- Sets the fuel flow at full throttle on a 2.5 cc glow engine; the user turns it while the engine runs.
- It screws into a brass housing. Heights are from the housing's clamping face.
- Fuel enters through a 1 mm cross hole at -2.69 mm and leaves through a 1 mm jet whose edge lies at -5 mm.
- Bores above the jet: 2.15 mm up to -0.5 mm, thread M2.5 x 0.35 up to 6 mm, then 5 mm smooth up to 14.6 mm, with a chamfer to the end at 15 mm.
- It must shut the jet fully and open by several turns without leaking fuel or air past its head.
- The setting must survive vibration at 25,000 rpm.
- Yearly quantity 3,000; methanol fuel with oil.

Fine control comes from a slow taper on a fine thread. The point grows from 0.3 to 1.2 mm over 2.7 mm, so one turn of 0.35 mm changes the gap by about 0.06 mm. From its middle setting it closes on the jet's edge after 0.6 mm, or 620 degrees.

Behind the taper the stem stays at 1.2 mm past the cross hole, which leaves fuel a way round it in the 2.15 mm bore.

The head is 4.9 mm across and carries an O-ring of 1 mm cord near its lower end. The groove leaves 0.75 mm, a 25% squeeze that seals and holds the setting. Placed that low, the ring stays in the smooth bore for 4.5 mm of opening, nearly 13 turns. The head's underside starts 2 mm above the bore's floor, so the taper seats first. It is turned from brass, with a thread relief and a 1 mm driver slot.

The part in OpenSCAD (millimetres):

```openscad
// High needle.

$fn = 96;

eps = 0.01;

gland_w = 1.4;
needle_gland = 0.75;

housing_top = 15;
needle_d = 2.5;
needle_neck = 1.9;
relief_w = 1.2;
high_thread = 1.5;
high_head = 8;
high_guide = 5;
high_seal = high_head + 1.4;

head_d = high_guide - 0.1;
groove_d = high_guide - 2 * needle_gland;
top = housing_top + 0.6;

// [diameter, z] points of the needle from its tip on
high_out = [
    [0.3, -6.5],
    [1.2, -3.8],
    [1.2, -1.6],
    [needle_neck, -1],
    [needle_neck, high_thread - 0.3],
    [needle_d, high_thread],
    // the relief
    [needle_d, high_head - relief_w],
    [needle_neck, high_head - relief_w],
    [needle_neck, high_head],
    // the head with its O-ring groove
    [head_d, high_head],
    [head_d, high_seal - gland_w / 2],
    [groove_d, high_seal - gland_w / 2],
    [groove_d, high_seal + gland_w / 2],
    [head_d, high_seal + gland_w / 2],
    [head_d, top],
];
driver_slot = [1, 1];  // width, depth

module slot() {
    translate([-5, -driver_slot[0] / 2, top - driver_slot[1]])
        cube([10, driver_slot[0], driver_slot[1] + eps]);
}

difference() {
    rotate_extrude()
        polygon(concat(
            [[0, -6.5]],
            [for (p = high_out) [p[0] / 2, p[1]]],
            [[0, top]]
        ));
    slot();
}
```
